On a tracked patrol robot each road wheel hangs on a trailing arm; this part is the hub on which that arm swings through 30 degrees. It turns on two flanged plastic bushes, one in each end (23 mm outside, 11.5 mm long including a 1.5 mm flange), round a fixed 20 mm journal, 36 mm long between two shoulders. Measured outward from the inner shoulder, it carries a 4 mm steel cheek at 3 to 7 mm and the 10 mm steel arm at 23 to 33 mm, whose holes are cut to suit; a damper's eye sits between the two plates. At full bump the wheel pushes up with 1,825 N, 62 mm outboard of the journal's middle. It works in mud and water, and 360 are needed a year.

The two plates must end up parallel and exactly 16 mm apart, so I let the hub space them. It is turned from S235 bar, which welds readily to both. The middle is 36 mm across and 16 mm long, and each end steps down to 32 mm; the plates slide on from the ends and stop at the shoulders. The ends stand 1.3 mm proud of the plates, which is too little for fillet welds there: their throat would be 0.9 mm at best, and a normal 3 mm bead would run over the end on which the bush's flange sits. So the arm goes on first and is fillet-welded on its inner face, round the 36 mm middle, before the cheek closes that corner off. At full bump this weld bears the wheel's tilt, 1,825 N x 57 mm = 104 N m, and a twist from the cheek, which takes about 2,100 N of the damper's 3,740 N at 52 mm from the axis: 109 N m. With a 3 mm throat the two make 38 MPa. The cheek can then be welded only from outside, so I have asked its designer for a 45 degree bevel, 2 mm deep, round the hole on its outer face. The cheek's model doesn't have it yet, and no cheek may be made before it does. The weld must fill this bevel and stay below the hub's end. With 1.5 mm of sound throat the twist puts 45 MPa into it.

At 32.6 mm long, plus two 1.5 mm flanges, it leaves 0.4 mm of play on the journal and sets the bushes as far apart as they go. That matters, because the wheel tilts the hub with 1,825 N x 62 mm = 113 N m. On the 32 mm ends, with their 23 mm bore, that would be 48 MPa. Welding pulls the bore out of round, so it is reamed to 23 mm for the bushes afterwards. Turned to 23 mm at once, it would leave nothing to ream, so I have it turned to 22.5 mm.

The part in CadQuery (millimetres):

```python
"""Arm boss. z runs outward from its inner end, 1.7 mm outboard of the journal's inner shoulder; sizes that end in _Y are distances from the robot's middle plane."""

import cadquery as cq

LEAD_IN = 0.5
TRACK_Y = 275
WHEEL_W = 86
WHEEL_Y = TRACK_Y - WHEEL_W / 2
ARM_Y = 218
JOURNAL_L = 36
JOURNAL_END = WHEEL_Y - 1
ARM_BUSH = (20, 23, 11.5, 30, 1.5)  # bore, outside, length, flange, its thickness
BOSS_D, BOSS_STEP, BOSS_L = 36, 32, 32.6
REAMING = 0.5  # left in the bore, which is reamed for the bushes once both plates are welded on
BOSS_Y = JOURNAL_END - (JOURNAL_L + BOSS_L) / 2
DAMPER_EYE = 16
CHEEK_T = 4  # arm and cheek hold the damper's pin at both ends: its 3740 N press 55 MPa into the cheek
CHEEK_Y = ARM_Y - DAMPER_EYE - CHEEK_T

collar = (
    cq.Workplane("XY", origin=(0, 0, CHEEK_Y + CHEEK_T - BOSS_Y))
    .circle(BOSS_D / 2)
    .extrude(ARM_Y - CHEEK_Y - CHEEK_T)
    .faces("|Z")
    .edges()
    .chamfer(LEAD_IN)
)

boss = (
    cq.Workplane("XY")
    .circle(BOSS_STEP / 2)
    .extrude(BOSS_L)
    .union(collar)
    .faces(">Z")
    .workplane()
    .hole(ARM_BUSH[1] - REAMING)
    .faces("<Z or >Z")
    .edges()
    .chamfer(LEAD_IN)
)

result = boss
```
